The front lens of a toy quadcopter's camera sits in a small head, split down the middle, which tilts by hand through 45°. This is the half on the +x side. Datum: the tilt axis, and the split, x = 0; y to the tail, z up; mm.
- The other half brings a 1.4 x 5 screw along the tilt axis, its head seated 1.2 before the split.
- The case's cheek begins at x = 9.1 and is 1 thick. It has a 6.2 bearing out to 12.5 and a rubber ring 6 x 1 at x = 10.75.
- The cheek also has a slot, y = 5 to 8.5, z = -3.7 to 3.7, for the tilt stops.
- Lens bezel: 14.4 across, centred at z = 0, facing forward, with a flange 15 square and 1.05 thick inside the head.
- Behind the head, the case's front wall stands at y = 12.4.
- A flat ribbon, 6 wide, leaves at the rear, through an opening in that wall 8.5 wide, z = -5.5 to 5.5.
- A finger may push with 5 N, 20 from the axis, against a stop.
- Painted silver; 100,000 a year.

I start from the axis, since bearing, screw and stop all lie around it. A post runs out from the split and ends in a 6 mm trunnion. The screw cuts its thread in the post's inner end, 3.8 mm deep, and the outer end is cored out so that the thick section does not sink.

The stop is a 2 mm pin, 7 mm from the axis, set 22.5° below level; with the slot's ends at 3.7 mm it allows exactly 45°. The slot's ends are level and push straight up or down on the pin, at a lever of 7 x cos 22.5° = 6.47 mm. So the finger's push puts at most 5 x 20 / 6.47 = 15.5 N on it, 0.8 mm from its root, which bends it to about 16 MPa. ABS takes that, and the silver paint as well.

Around this lies half a drum of 11.8 mm radius with a square block in front, in 1.05 mm walls. The bezel's hole is shared by both halves, and two ribs behind the front wall trap its flange with 0.12 mm of play, so it needs no glue. Half a slot at the rear passes the ribbon.

The model, in build123d:

```python
"""Lens head left."""

import functools
import math
from build123d import *

HEAD_WALL = 1.05
BORE_DRAFT = 0.6
WINDOW_DRAFT = 4
INSIDE_R = 0.5  # corners between the walls of the ABS pieces
SMALL_SCREW = dict(d=1.4, length=5, pilot=1.1, clear=1.6, boss=3.0, well=3.0)
SEAT = 1.2  # plastic under a screw's head
BARREL_R = 11.9
CHEEK_X = 9.1
BLOCK_EDGE = 0.8
HEAD_W, BLOCK_H, BLOCK_Y, TILT = 17.6, 17.6, -16, 45
TRUNNION_D = 6
TRUNNION_X = 12.6
STOP_R, STOP_D, RIBBON_ANGLE, HEAD_CORING = 7, 2, -20, 5.5
BEZEL_D = 14.4


def polar(r, angle):
    return r * math.cos(math.radians(angle)), r * math.sin(math.radians(angle))


def taper(d, z0, z1, draft=BORE_DRAFT):
    """A drafted pin along z: d across at z0, wider toward z1 (narrower, if the draft is negative)."""
    foot, length = Plane((0, 0, z0), z_dir=(0, 0, z1 - z0)), abs(z1 - z0)
    return Solid.make_cone(d / 2, d / 2 + length * math.tan(math.radians(draft)), length, foot) if draft else Solid.make_cylinder(d / 2, length, foot)


def block(xs, ys, z0, z1, draft=0.0):
    """A block between two x and two y at z0, which widens toward z1 by its draft."""
    more = abs(z1 - z0) * math.tan(math.radians(draft))
    ring = lambda z, e: Wire.make_polygon([(min(xs) - e, min(ys) - e, z), (max(xs) + e, min(ys) - e, z), (max(xs) + e, max(ys) + e, z), (min(xs) - e, max(ys) + e, z)])
    if not draft:
        return Solid.make_box(abs(xs[1] - xs[0]), abs(ys[1] - ys[0]), abs(z1 - z0), Plane((min(xs), min(ys), min(z0, z1))))
    return Solid.make_loft([ring(z0, 0), ring(z1, more)], ruled=True)


def across(width, middle=0.0):
    return middle - width / 2, middle + width / 2


def lead_in(screw, z, way):
    return Solid.make_cone(screw["d"] / 2 + 0.15, screw["pilot"] / 2 - 0.05, 0.4, Plane((0, 0, z - 0.05 * way), z_dir=(0, 0, way)))


def pilot(screw, z, way, through):
    """A pilot hole from the face at z, for a screw that has passed through so much before it."""
    return taper(screw["pilot"], z - 0.05 * way, z + way * (screw["length"] - through + 0.6), 0) + lead_in(screw, z, way)


def along_x(solid):
    return Rot(0, 90, 0) * solid


def head_block(wall):
    with BuildPart() as nose:
        with BuildSketch(Plane.YZ):
            Rectangle(-BLOCK_Y - wall, BLOCK_H - 2 * wall, align=(Align.MAX, Align.CENTER))
        extrude(amount=HEAD_W / 2 - wall, both=True, taper=BORE_DRAFT)
        fillet(nose.edges().filter_by(Axis.Y).filter_by(lambda e: abs(e.center().X) > 1), 2.6 - wall)
        if wall < BLOCK_EDGE:
            fillet(nose.edges().filter_by(lambda e: e.center().Y < BLOCK_Y + wall + 0.3 and (abs(e.center().X) > 1)), BLOCK_EDGE - wall)
    return nose.part


def head_drum(wall):
    with BuildPart() as drum:
        with BuildSketch(Plane.YZ):
            Circle(BARREL_R - 0.1 - wall)
        extrude(amount=HEAD_W / 2 - wall, both=True, taper=BORE_DRAFT)
    return drum.part


@functools.cache
def head_body(wall=0.0):
    """The drum and its square lens block, drafted both ways from x = 0."""
    return head_drum(wall) + head_block(wall)


@functools.cache
def head_room():
    """The hollow of the lens head, rounded where its walls meet."""
    drum, nose = head_drum(HEAD_WALL), head_block(HEAD_WALL)
    with BuildPart() as room:
        add(drum.fillet(INSIDE_R, drum.faces().filter_by(Plane.YZ).edges()))
        front = nose.faces().filter_by(lambda f: f.center().Y < BLOCK_Y + HEAD_WALL + 0.3)
        add(nose.fillet(INSIDE_R - 0.1, front.edges().filter_by(lambda e: abs(e.center().X) > 1)))  # less here, to clear the bezel's flange
    return room.part


def head_notches(way):
    """Openings at the head's seam, for the bezel and for the ribbon."""
    ribbon = block(across(3.3), (BARREL_R - 3, BARREL_R + 1), -way * 0.1, way * 3.5, -WINDOW_DRAFT)
    return [Pos(0, BLOCK_Y) * Rot(90, 0, 0) * taper(BEZEL_D + 0.1, -HEAD_WALL - 0.4, 1, 0), Rot(RIBBON_ANGLE, 0, 0) * along_x(ribbon)]


def head_half(way):
    """What the two halves of the lens head share. way: 1 the left, -1 the right."""
    side = way * HEAD_W / 2
    with BuildPart() as half:
        add(head_body())
        add(head_room(), mode=Mode.SUBTRACT)
        split(bisect_by=Plane.YZ, keep=Keep.TOP if way > 0 else Keep.BOTTOM)
        add([along_x(taper(SMALL_SCREW["well"] + 2 * HEAD_WALL, 0, side - way * 0.3)), along_x(taper(TRUNNION_D, side - way * 0.3, way * TRUNNION_X, 0))])
        add(Pos(0, *polar(STOP_R, -TILT / 2)) * along_x(taper(STOP_D, side - way * 0.3, way * (CHEEK_X + 1.2), 0)))
        add([block((side - way * 0.4, way * 4.8), (BLOCK_Y + 2 * HEAD_WALL + 0.12, BLOCK_Y + 3 * HEAD_WALL + 0.12), z - HEAD_WALL / 2, z + HEAD_WALL / 2) for z in (-6, 6)])  # behind the bezel's flange
        add(head_notches(way), mode=Mode.SUBTRACT)
    return half.part


screw = SMALL_SCREW
with BuildPart() as half:
    add(head_half(1))
    add([along_x(pilot(screw, 0, 1, SEAT)), along_x(taper(screw["well"], HEAD_CORING, TRUNNION_X + 1))], mode=Mode.SUBTRACT)

result = half.part
```
